This piece joins four legs and carries a robot's turning axis. Datum: that axis, and the plane of the leg tops.

- Legs stand at 41, 139, 221 and 319°. Each has four M16 threads, 362 and 512 mm out and 42 mm either side. Those at 41° and 221° carry a 12 mm pin, 531 mm out.
- The reducer's 330 mm output face sits 105 mm up, with fifteen M16 threads on a 270 mm circle, 15° apart in fives round 60, 180 and 300°.
- A cable tube with a 94 mm spigot and four M6 screws on 122 mm enters from below.
- Two stop lugs, 110 mm wide and 56 long, stand 67 mm up and 282 mm out along x. Their inner faces are at y = ±289. Each has two M16 screws, 38 mm either side and 20 mm in, and may be pushed outward with 150 kN, 40 mm above its foot. Between the lugs a 76 mm wide rider slides along a bar. Its flat underside is 69 mm up, and a level face close below keeps it from turning.
- A battery box hangs from two M6 screws at x = -308, y = ±86.

Overturning moment is about 15 kN m. 400 a year.

A broad, stiff piece with many seats, 400 times a year, suits sand casting. I choose ductile iron because the stop can strike it hard.

The underside is open, so the mould forms most of it. A 19 mm deck has a deep rim and 32 mm ribs from the centre to the leg pads. Only the room under the reducer and the cable passage need a core.

The reducer sits in a 4 mm deep recess on a raised boss, and its screws come from below through 45 mm of iron. The overturning moment adds 4 × 15 / (15 × 0.27) = 15 kN to the worst screw.

Leg screws go in from above, in counterbores 17 mm deep. There are pin holes only over the two legs that carry pins.

Each stop lug bears on a cast shoulder 16 mm high: 150,000 / (110 × 16) = 85 MPa. Its screws then only hold it down. They must do so against tipping, since the push comes 40 mm up and the shoulder answers at about 8 mm. The screws stand 36 mm from the lug's outer edge: 150 × (40 - 8) / 36 = 133 kN, or 67 kN each. An M16 of class 8.8 has a proof load of 91 kN, so they hold.

The model, in build123d:

```python
"""Pedestal top."""

import math
from collections import namedtuple
from functools import cache
from build123d import *

UP = (0, 0, 1)
DOWN = (0, 0, -1)
PITCH = {3: 0.5, 4: 0.7, 5: 0.8, 6: 1, 8: 1.25, 10: 1.5, 12: 1.75, 16: 2, 20: 2.5}
DRAFT, STOCK, LEAD_IN = 1.5, 3, 1  # degrees; machining stock; chamfer of seats
MOUTH_ROUND = 2
FACED_ROUND = 10
Drilling = namedtuple("Drilling", "at out d depth kind through sink", defaults=("plain", True, 0))
Seat = namedtuple("Seat", "at out d depth cored fit broken", defaults=(0, 0, False, False))  # from the finished face at "at"; depth 0 only faces it; broken: a chamfered mouth
Reducer = namedtuple("Reducer", "flange body output length flange_from flange_to bore sun planet")
ORing = namedtuple("ORing", "bore cord")


def polar(length, angle, start=(0, 0)):
    return start[0] + length * math.cos(math.radians(angle)), start[1] + length * math.sin(math.radians(angle))


def circle_of(d, count, first=0, centre=(0, 0)):
    return [polar(d / 2, first + 360 * k / count, centre) for k in range(count)]


def grid(xs, ys):
    return [(x, y) for x in xs for y in ys]


def at_z(z, points):
    return [(x, y, z) for x, y in points]


def plain(points, out, d, depth, sink=0):
    return [Drilling(p, out, d, depth, sink=sink) for p in points]


def tapped(points, out, d, depth, through=False):
    return [Drilling(p, out, d, depth, "tap", through) for p in points]


def reamed(points, out, d, depth, through=True):
    return [Drilling(p, out, d, depth, "ream", through) for p in points]


PEDESTAL_TURN = 46
WAIST_MIDDLE = PEDESTAL_TURN - 90  # in the middle of J1's range the arm stands square to the pedestal
WAIST_REDUCER = Reducer(440, 384, 330, 120, 58, 80, 138, 130, 100)
SEAT_PLAY = 0.15  # the seats of J1's and J4's reducers are milled this much over size, so that their h7 spigots always go in
WAIST_OUTPUT_BOLTS = [polar(135, post + a) for post in (60, 180, 300) for a in (-30, -15, 0, 15, 30)]
O_RINGS = {"Main motor": ORing(114, 2), "Wrist motor": ORing(110, 2), "J1 case": ORing(384, 3), "Shoulder case": ORing(328, 2), "J4 case": ORing(190, 1.5),
           "J1 output": ORing(160, 3), "Shoulder output": ORing(250, 3), "J4 output": ORing(80, 2), "J1 tube": ORing(94, 2)}
GROOVES = {name: (round(ring.bore + 2.75 * ring.cord, 1), round(0.75 * ring.cord, 2)) for name, ring in O_RINGS.items()}  # outside diameter, depth
WASHER = 5


def zero_hole(r, angle, z, on=Plane.XY):
    """A reamed hole in a rim. Each axis has one on either side; a two-pin mastering gauge enters both only at its zero."""
    at = on.from_local_coords((*polar(r, angle), z))
    return reamed([tuple(at)], tuple((at - on.from_local_coords((0, 0, z))).normalized()), 8, 10, False)


def moved(points, centre):
    return [(x + centre[0], y + centre[1]) for x, y in points]


LEG_ANGLES = (41, 139, 221, 319)
LEG_TOP_BOLTS = grid((362, 512), (-42, 42))
LEG_TOP_DOWELS = [(531, 0)]
LEG_DOWEL = (12, 40)
TOP_DOWEL_ANGLES = LEG_ANGLES[::2]  # two opposite legs locate the top; the other two are only screwed to it
TOP_DECK, TOP_BOSS, TOP_POCKET, TOP_UNDER, TOP_REACH, TOP_CORNER, TOP_WAIST = 62, 109, 43, 60, 556, 82, (420, 375)


def round_legs(points, angles=LEG_ANGLES):
    """Points (radial, across) of one leg, at each of those legs."""
    return [polar(t, a + 90, polar(r, a)) for a in angles for r, t in points]


def top_outline(inset):
    """A corner over each leg, and hollow sides between them."""
    corners = []
    for k, a in enumerate(LEG_ANGLES):
        corners.append((*polar(TOP_WAIST[k % 2] - inset, 90 * k), 900))
        corners += [(*polar(way * (TOP_CORNER - inset / 2), a + 90, polar(TOP_REACH - inset, a)), 40 - inset) for way in (-1, 1)]
    return corners


BATTERY_AT, BATTERY_BOLTS = (-308, 0), [(0, -86), (0, 86)]
WAIST_TUBE_BOLTS = circle_of(122, 4, 45)
TOP_LEG_HOLES = plain(at_z(TOP_DECK - 17, round_legs(LEG_TOP_BOLTS)), UP, 17.5, TOP_DECK - 17)
TOP_REDUCER_HOLES = plain(at_z(TOP_UNDER, WAIST_OUTPUT_BOLTS), DOWN, 17.5, 45)
TOP_TUBE_HOLES = tapped(at_z(TOP_UNDER, WAIST_TUBE_BOLTS), DOWN, 6, 14)
TOP_BATTERY_HOLES = tapped(at_z(0, moved(BATTERY_BOLTS, BATTERY_AT)), DOWN, 6, 16)
TOP_DRAINS = plain(at_z(TOP_DECK, grid((-120, 120), (-290, 290))), UP, 6.6, TOP_DECK - TOP_POCKET)
TOP_GREASE_DRAIN = tapped([(60, 0, TOP_UNDER)], DOWN, 8, 14) + plain([(60, 0, TOP_UNDER)], DOWN, 6.75, 45)  # J1's old grease leaves under the reducer
TOP_LIFTING_HOLES = tapped(at_z(TOP_DECK, round_legs([(505, 0)])), UP, 20, 32)  # for four DIN 580 eye bolts, which come out after delivery
STOP_RADIUS = 282
STOP_PAD = TOP_DECK + 5
STOP_TRAVEL = 76
RIDER = (76, 76, 69)
STOP_BUFFER = (70, 20)
STOP_LUG = (110, 56, 70)
CRUSH_TUBE = (56, 2.5, 150)  # diameter, wall, length
STOP_HALF = RIDER[1] / 2 + STOP_TRAVEL + STOP_BUFFER[1] + WASHER + CRUSH_TUBE[2]
STOP_END, STOP_SHOULDER = STOP_HALF + STOP_LUG[1], (32, 16)  # each lug bears on a cast shoulder, so long and high; its screws only hold it down
STOP_LUG_BOLTS, RIDER_PAD, LUG_PAD = grid((-38, 38), (20,)), (RIDER[0] / 2 + 4, 185), STOP_LUG[0] / 2 + 3  # the pads' half sizes
TOP_STOP_HOLES = tapped([(STOP_RADIUS + x, side * (STOP_HALF + y), STOP_PAD) for side in (-1, 1) for x, y in STOP_LUG_BOLTS], UP, 16, 32)
TOP_HOLES = (TOP_LEG_HOLES + TOP_REDUCER_HOLES + TOP_TUBE_HOLES + TOP_BATTERY_HOLES + TOP_GREASE_DRAIN + TOP_LIFTING_HOLES + TOP_STOP_HOLES
             + reamed(at_z(0, round_legs(LEG_TOP_DOWELS, TOP_DOWEL_ANGLES)), DOWN, LEG_DOWEL[0], LEG_DOWEL[1] / 2 + 2, False) + zero_hole(219, WAIST_MIDDLE - PEDESTAL_TURN, 90))
TOP_SEATS = ([Seat((0, 0, TOP_BOSS), UP, 446, 0, 84), Seat((0, 0, TOP_BOSS), UP, WAIST_REDUCER.output + SEAT_PLAY, 4, 84, True)]
             + [Seat((x, y, TOP_DECK), UP, 26, 17, broken=True) for x, y in round_legs(LEG_TOP_BOLTS)]
             + [Seat((0, 0, TOP_UNDER), DOWN, 304, 0, 84), Seat((0, 0, TOP_UNDER), DOWN, *GROOVES["J1 tube"], 84), Seat((0, 0, TOP_UNDER), DOWN, 94, 50, 84, True)])
CUT = Mode.SUBTRACT


def outline(corners):
    """The face inside a polygon whose corners are rounded."""
    points, ends = [Vector(*c[:2]) for c in corners], []
    for k, corner in enumerate(corners):
        p, radius = points[k], corner[2] if len(corner) > 2 else 0
        a, b = (points[k - 1] - p).normalized(), (points[(k + 1) % len(points)] - p).normalized()
        half = math.acos(max(-1, a.dot(b))) / 2
        ends.append((p + a * (radius / math.tan(half)), p + (a + b).normalized() * (radius / math.sin(half) - radius), p + b * (radius / math.tan(half))) if radius else (p,))
    edges = []
    for k, end in enumerate(ends):
        edges += [Edge.make_three_point_arc(*end)] if len(end) > 1 else []
        edges.append(Edge.make_line(end[-1], ends[(k + 1) % len(ends)][0]))
    face = Face(Wire(edges))
    return face if face.normal_at().Z > 0 else outline(corners[::-1])


def oblong(x0, y0, x1, y1, radius=0):
    return [(x0, y0, radius), (x1, y0, radius), (x1, y1, radius), (x0, y1, radius)]


def turned_by(corners, angle, centre=(0, 0)):
    return [(*polar(c[1], angle + 90, polar(c[0], angle, centre)), *c[2:]) for c in corners]


def chamfered(profile):
    """A turned profile as points (radius, z), with its chamfers."""
    points, out = [Vector(c[0] / 2, c[1]) for c in profile], []
    for k, corner in enumerate(profile):
        p = points[k]
        out += [p + (points[(k + way) % len(points)] - p).normalized() * corner[2] for way in (-1, 1)] if len(corner) > 2 else [p]
    return [(p.X, p.Y) for p in out]


def turn(profile, at=(0, 0), on=Plane.XY, mode=Mode.ADD):
    add(on * Pos(*at) * Solid.revolve(Plane.XZ * outline(chamfered(profile)), 360, Axis.Z), mode=mode)


def prism(corners, z0, z1, on=Plane.XY, mode=Mode.ADD):
    extrude(on.offset(z0) * outline(corners), z1 - z0, dir=on.z_dir, mode=mode)


def slab(corners, z0, z1, edge=0, parting=None, on=Plane.XY, mode=Mode.ADD):
    """A cast plate: drafted both ways from its parting, with rounded edges."""
    parting = (z0 + z1) / 2 if parting is None else parting
    halves = []
    for height in (z1 - parting, z0 - parting):
        if height:
            half = Solid.extrude_taper(outline(corners), (0, 0, abs(height)), DRAFT)
            half = half.fillet(edge, half.faces().sort_by(Axis.Z)[-1].edges()) if edge else half
            halves.append(half if height > 0 else half.mirror(Plane.XY))
    add(on.offset(parting) * (halves[0].fuse(halves[1]) if len(halves) > 1 else halves[0]), mode=mode)


def boss(d, z0, z1, at=(0, 0), edge=4, parting=None, on=Plane.XY, mode=Mode.ADD, faced=None):
    """A round cast boss or pocket, d across at its parting. faced: the end, UP or DOWN, whose milled rim lies open to the hand."""
    parting = (z0 + z1) / 2 if parting is None else parting
    radii = {z0: FACED_ROUND if faced == DOWN else edge, z1: FACED_ROUND if faced == UP else edge, parting: 0}
    rim = [(d / 2 - abs(z - parting) * math.tan(math.radians(DRAFT)), z, radii[z]) for z in sorted(radii)]
    add(on * Pos(*at) * Rot(0, 0, 100) * Solid.revolve(Plane.XZ * outline([(0, z0), *rim, (0, z1)]), 360, Axis.Z), mode=mode)


def round_mouths(part, *planes):
    """Rounds the mouths of the pockets and windows in those faces."""
    for plane in planes:
        faces = [face for face in part.faces().filter_by(plane) if abs(plane.to_local_coords(face.center()).Z) < 1e-3]
        fillet([edge for face in faces for wire in face.inner_wires() for edge in wire.edges()], MOUTH_ROUND)


def machine(seats):
    """Faces, counterbores and bearing seats; those that fit get a lead-in."""
    for s in seats:
        mouth = [(s.d, -LEAD_IN), (s.d + 2 * LEAD_IN, 0), (s.d + 2 * LEAD_IN, STOCK + 3)] if s.fit or s.broken else [(s.d, STOCK + 3)]
        turn([(0, -s.depth), (s.d, -s.depth), *mouth, (0, STOCK + 3)], on=Plane(s.at, z_dir=s.out), mode=CUT)


def drill_size(hole):
    """The drill for a hole, and the depth of its full diameter."""
    if hole.kind == "tap":
        return round(hole.d - PITCH[hole.d], 2), hole.depth + (0 if hole.through else 3 * PITCH[hole.d])
    if hole.kind == "ream":
        return hole.d - 0.25, hole.depth + (0 if hole.through else 0.5)
    return hole.d, hole.depth


def drill(holes):
    tools = []
    for h in holes:
        d, depth = drill_size(h)
        mouth = [(h.sink, 0.5), (h.sink, 0), (h.d, (h.d - h.sink) / 2)] if h.sink else [(h.d, 0.5)]
        shoulder = [(h.d, -h.depth), (d, -h.depth)] if d < h.d else []
        end = [(h.d, -h.depth - 0.5), (0, -h.depth - 0.5)] if h.through else [*shoulder, (d, -depth), (0, -depth - 0.3 * d)]
        tools.append(Plane(h.at, z_dir=h.out) * Solid.revolve(Plane.XZ * outline(chamfered([(0, 0.5), *mouth, *end])), 360, Axis.Z))
    if tools:
        add(tools, mode=CUT)


def stop_patch(half, y0, y1, radius=6):
    """A stretch of the pedestal's top under the J1 stop."""
    return oblong(STOP_RADIUS - half, min(y0, y1), STOP_RADIUS + half, max(y0, y1), radius)


@cache
def pedestal_top_skin():
    with BuildPart() as top:
        slab(top_outline(0), 2, TOP_DECK, 8, TOP_POCKET + 4)
        slab(top_outline(20), 0, TOP_POCKET, 8, 0, mode=CUT)
        round_mouths(top, Plane.XY.offset(2))
        boss(440, TOP_DECK - 5, TOP_BOSS + STOCK, parting=TOP_DECK - 5, faced=UP)
        slab(stop_patch(RIDER_PAD[0], -RIDER_PAD[1], RIDER_PAD[1]), TOP_DECK - 5, STOP_PAD + STOCK, 1, TOP_DECK - 5)
        for way in (1, -1):
            slab(stop_patch(LUG_PAD, way * (STOP_HALF - 3), way * (STOP_END + 8)), TOP_DECK - 5, STOP_PAD + STOCK, 1, TOP_DECK - 5)
            slab(stop_patch(LUG_PAD + 2, way * (STOP_END - STOCK), way * (STOP_END + STOP_SHOULDER[0])), TOP_DECK - 5, STOP_PAD + STOP_SHOULDER[1], 2, TOP_DECK - 5)
            slab(stop_patch(LUG_PAD, way * (STOP_HALF + 2), way * (STOP_HALF + 40), 16), 20, TOP_POCKET + 2, 4, TOP_POCKET + 2)
        for angle in LEG_ANGLES:  # pads and ribs
            slab(turned_by(oblong(322, -74, TOP_REACH - 10, 74, 24), angle), -STOCK, TOP_POCKET + 2, 2, TOP_POCKET + 2)
            slab(turned_by(oblong(392, -52, 482, 52, 16), angle), -STOCK - 1, TOP_POCKET, 8, -STOCK - 1, mode=CUT)
            slab(turned_by(oblong(176, -16, 335, 16, 8), angle), 6, TOP_POCKET + 2, 5, TOP_POCKET + 2)
        for at in moved(BATTERY_BOLTS, BATTERY_AT):
            boss(28, -STOCK, TOP_POCKET + 2, at, 2, TOP_POCKET + 2)
    return top.part


@cache
def pedestal_top_core():
    with BuildPart() as core:
        boss(340, 10, TOP_UNDER - STOCK, edge=8, parting=TOP_POCKET + 4)
        boss(88, 20, 150, parting=TOP_POCKET + 4)
    return core.part


@cache
def make_pedestal_top():
    with BuildPart() as top:
        add(pedestal_top_skin())
        add(pedestal_top_core(), mode=CUT)
        split(bisect_by=Plane.XY)
        machine(TOP_SEATS)
        prism(stop_patch(LUG_PAD + 3, -STOP_END, STOP_END, 0), STOP_PAD, STOP_PAD + STOP_SHOULDER[1] + 1, mode=CUT)
        drill(TOP_HOLES + TOP_DRAINS)
    return top.part


result = make_pedestal_top()
```
